At the front of a motor carrier on a forearm orthosis, this block closes the last motor's cradle and holds the ends of six tendon sheaths. Take x from the carrier's elbow end, s outward from the motor plate's outer face, n from the motor axes. The last motor reaches x = 84. The carrier is 94.5 mm long and, behind the motor plate, 51 mm wide; its walls end at n = 12.5. The carrier's floor, at n = −12.7, has a dovetail rail at x = 91.2, 2 mm high and 1.8 to 2.8 mm wide. The motor plate, 2.5 mm thick, ends at x = 90, with 2.4 mm screw holes at x = 87, n = 6.5 and −10. Three 3 mm threaded sheath ends sit at s = 7.95, n = 12, 3 and −6; three 2.2 mm shanks at s = 5.85, n = 7.5, −1.5 and −10.5. All must go in sideways with their lines threaded. Three at a time push toward the elbow with 72 N each. Ahead of x = 95, a rod's fork needs the space below n = −12.4, and its screw goes in below n = −1.5 at s = −8. Twenty a year.

The sheaths push beside the motor plate, so an ear reaches out to them and backs onto the plate's end. It is 6.8 mm thick. Three outer sheaths give 216 N × 6.95 mm at the root of the slots, where about 17 mm of height is left: some 12 MPa, well within PETG.

Six slots open outward, so a threaded sheath end snaps in sideways. Each neck is 80% of what it holds, and a slit behind the seat lets its two teeth spring.

The body starts at x = 84.4, clear of the motor, and slides onto the rail with 0.25 mm of play. Two 1.7 mm pilot holes take the plate's screws. It tapers from 10.1 mm at the foot to 4.6 mm at the top, but stays thick behind the ear. The ear's lower front is cut back to x = 95 for the fork and its screw.

It is printed solid with x upright, on supports. The ear then bends along its layers.

CAD program (CadQuery, mm):

```python
"""Front block right."""

import cadquery as cq

LEAD_IN = 0.4
CARRIER_L = 94.5
CARRIER_W = 51
CRADLE_R = 12.7
WALL_TOP = 12.5
PLATE_T, PLATE_L = 2.5, 90
PLATE_SCREW_N = (6.5, -10)
BLOCK_SCREW_X = 87
PILOT_D = 1.7
PILOT_DEPTH = 6
BLOCK_X, BLOCK_TOP_W, BLOCK_KNEE, EAR_H, EAR_S, EAR_TOP, EAR_FOOT = 84.4, 4.6, -7, 8, 11, 15.2, -14
DOVETAIL_X, DOVETAIL_W, DOVETAIL_H = 91.2, 2.8, 2
FLEXOR_N = (12, -6, 3)
EXTENSOR_N = (-10.5, 7.5, -1.5)
EAR_X, SLOT_PLAY, SLIT_S = 97, 0.1, 1
RELIEF_X, RELIEF_S, FORK_RELIEF_N, SCREW_RELIEF_N = 95, 3, -12.4, -1.5  # the ear's foot stands back from the palm rod's fork, and from its screw's way in
NECK_SHARE, SLIT_SHARE = 0.8, 0.75  # a snap slot's widths before and behind its seat, as shares of what it holds
DRUM_W = 1.5
HUB_L = 4
SPOOL_S = 0.1
FLANGE_T = 0.6
DOG_FLOOR = 1
DRUM_Z = [HUB_L + DOG_FLOOR + DRUM_W / 2 + k * (DRUM_W + FLANGE_T) for k in range(2)]
EXTENSOR_S, FLEXOR_S = (SPOOL_S + z for z in DRUM_Z)
ADJUSTER_D = 3
STOP_SHANK_D = 2.2


def bore(d, depth, lead=LEAD_IN):
    """A hole with its lead-in, down from y = 0."""
    return (
        cq.Workplane("XY")
        .polyline([(0, 0), (d / 2 + lead, 0), (d / 2, -lead), (d / 2, -depth), (0, -depth)])
        .close()
        .revolve(360, (0, 0, 0), (0, 1, 0))
    )


def dovetail(play):
    top, root = DOVETAIL_W / 2 + play, DOVETAIL_W / 2 + play - DOVETAIL_H / 4
    return [(-root, 0), (root, 0), (top, DOVETAIL_H + play), (-top, DOVETAIL_H + play)]


def snap_slot(d, s):
    """A seat that is open outward, along s, behind a neck whose two teeth spring apart at a pull of 25 to 50 N."""
    slit, neck, wide = SLIT_SHARE * d / 2, NECK_SHARE * d / 2, d / 2 + SLOT_PLAY
    side = [(SLIT_S, slit), (s, slit), (s, neck), (s + neck, neck), (s + neck + 1, wide), (EAR_S, wide)]
    length = EAR_X - PLATE_L - 0.2
    return (
        cq.Workplane("YZ", origin=(PLATE_L + 0.2, 0, 0))
        .polyline([(x, -y) for x, y in side] + side[::-1])
        .close()
        .extrude(length)
        .moveTo(s, 0)
        .circle((d + SLOT_PLAY) / 2)
        .extrude(length)
    )


block = (
    cq.Workplane("XZ", origin=(0, -PLATE_T, 0))
    .polyline([
        (BLOCK_X, -CRADLE_R), (CARRIER_L, -CRADLE_R), (CARRIER_L, BLOCK_KNEE),
        (BLOCK_X + BLOCK_TOP_W, WALL_TOP), (BLOCK_X, WALL_TOP),
    ])
    .close()
    .extrude(CARRIER_W)
)
shoulder = (
    cq.Workplane("YZ", origin=(BLOCK_X, 0, 0))
    .polyline([
        (-2 * EAR_H, -CRADLE_R), (-PLATE_T, -CRADLE_R), (-PLATE_T, WALL_TOP),
        (-EAR_H, WALL_TOP), (-2 * EAR_H, BLOCK_KNEE),
    ])
    .close()
    .extrude(CARRIER_L - BLOCK_X)
)
ear = (
    cq.Workplane("YZ", origin=(PLATE_L + 0.2, 0, 0))
    .polyline([
        (-EAR_H, -CRADLE_R), (-PLATE_T, -CRADLE_R), (0, EAR_FOOT), (EAR_S, EAR_FOOT),
        (EAR_S, EAR_TOP), (0, EAR_TOP), (-EAR_H, WALL_TOP),
    ])
    .close()
    .extrude(EAR_X - PLATE_L - 0.2)
)
for d, s, heights in ((ADJUSTER_D, FLEXOR_S, FLEXOR_N), (STOP_SHANK_D, EXTENSOR_S, EXTENSOR_N)):
    slot = snap_slot(d, s)
    for n in heights:
        ear = ear.cut(slot.translate((0, 0, n)))
block = block.union(shoulder).union(ear)

relief = (
    cq.Workplane("YZ", origin=(RELIEF_X, 0, 0))
    .polyline([
        (-EAR_H, EAR_FOOT), (EAR_S, EAR_FOOT), (EAR_S, FORK_RELIEF_N), (RELIEF_S, FORK_RELIEF_N),
        (RELIEF_S, EXTENSOR_N[0]), (SLIT_S, EXTENSOR_N[0]), (-EAR_H, SCREW_RELIEF_N),
    ])
    .close()
    .extrude(EAR_X - RELIEF_X)
)
block = block.cut(relief)

mouth = DOVETAIL_W / 2 + 0.3
groove = (
    cq.Workplane("XZ", origin=(DOVETAIL_X, -PLATE_T, -CRADLE_R))
    .polyline(dovetail(0.25))
    .close()
    .extrude(CARRIER_W)
    .polyline([(-mouth, 0), (mouth, 0), (mouth - 0.6, 0.6), (0.6 - mouth, 0.6)])
    .close()
    .extrude(CARRIER_W)
)
block = block.cut(groove)

for n in PLATE_SCREW_N:
    block = block.cut(bore(PILOT_D, PILOT_DEPTH, 0.3).translate((BLOCK_SCREW_X, -PLATE_T, n)))

result = block
```
